- Holds a satellite antenna and a beacon above a vehicle's load and protects their cables.
- Datum: the collar on which the mast stands; heights in mm.
- Foot: a fixed round spigot, 45.2 diameter and 25 high, with sealed cable sockets in its closed top.
- Clamp: centred at 160, 22 high, bore 51, tightened by one M6 set screw.
- Head: a plug, 45.2 diameter and 24 long, seats on the top end at 768. Two opposite M5 screws hold it, 12 below that end.
- Beacon cable enters at 303 through a grommet for an 8 mm hole; two antenna cables enter at 718 through one for a 16 mm hole. Both grommets suit a 2 mm wall and face the same side, square to the M6 screw.
- Load: 200 N sideways, 84 above the top end.
- Rain and condensation must not collect; 100 a year.

The mast is a cantilever from the clamp: 200 N at 692 mm gives 138 N m. A 50 x 2 mm tube in 6063-T6 has a section modulus of about 3480 mm³, so the stress is 40 MPa. Its 46 mm bore slips over the spigot and the head plug, and its wall suits the grommets. Even with powder coat it passes the 51 mm clamp bore.

It is sawn to 768 mm and drilled in a jig. The 16 mm antenna hole lies 50 mm below the top, where bending is small. At the 8 mm beacon hole the tube still carries 110 N m, or 32 MPa; the hole's edge may see three times that, about 95 MPa, which 6063-T6 stands. One 5.5 mm drilling right through takes both M5 screws.

Water that gets in would stand on the spigot's closed top among the cable sockets. A 4 mm drilling through one wall, centred at 24 mm and so level with that top, lets it out.

CAD program (build123d, mm):

```python
"""Mast."""

from build123d import *

RECESS_Z = 342
LEAD_HOLE = 8
MAST_D = 50
MAST_T = 2
MAST_TOP = 1115
MAST_LEAD_Z = 650
SPIGOT_H = 30
MAST_FOOT_H = 5
AERIAL_HOLE = 16
AERIAL_Z = 1065
WEEP_D = 4
MOUNT_SCREW_Z = -12
CLEAR = {3: 3.4, 4: 4.5, 5: 5.5, 6: 6.6, 8: 9, 10: 11}
UP = (Align.CENTER, Align.CENTER, Align.MIN)
MAST_Z = RECESS_Z + MAST_FOOT_H
MAST_L, WEEP_Z = MAST_TOP - MAST_Z, SPIGOT_H - MAST_FOOT_H - 1

with BuildPart() as mast:
    Cylinder(MAST_D / 2, MAST_L, align=UP)
    Cylinder(MAST_D / 2 - MAST_T, MAST_L, align=UP, mode=Mode.SUBTRACT)
    with Locations(Location((0, 0, MAST_L + MOUNT_SCREW_Z), (90, 0, 0))):
        Cylinder(CLEAR[5] / 2, 2 * MAST_D, mode=Mode.SUBTRACT)
    for d, z in ((LEAD_HOLE, MAST_LEAD_Z), (AERIAL_HOLE, AERIAL_Z)):  # the beacon's lead and the aerial leads go in here
        with Locations(Location((0, 0, z - MAST_Z), (-90, 0, 0))):
            Cylinder(d / 2, MAST_D, align=UP, mode=Mode.SUBTRACT)
    with Locations(Location((0, 0, WEEP_Z), (0, 90, 0))):
        Cylinder(WEEP_D / 2, MAST_D, align=UP, mode=Mode.SUBTRACT)  # lets out what gathers on the spigot

result = mast.part
```
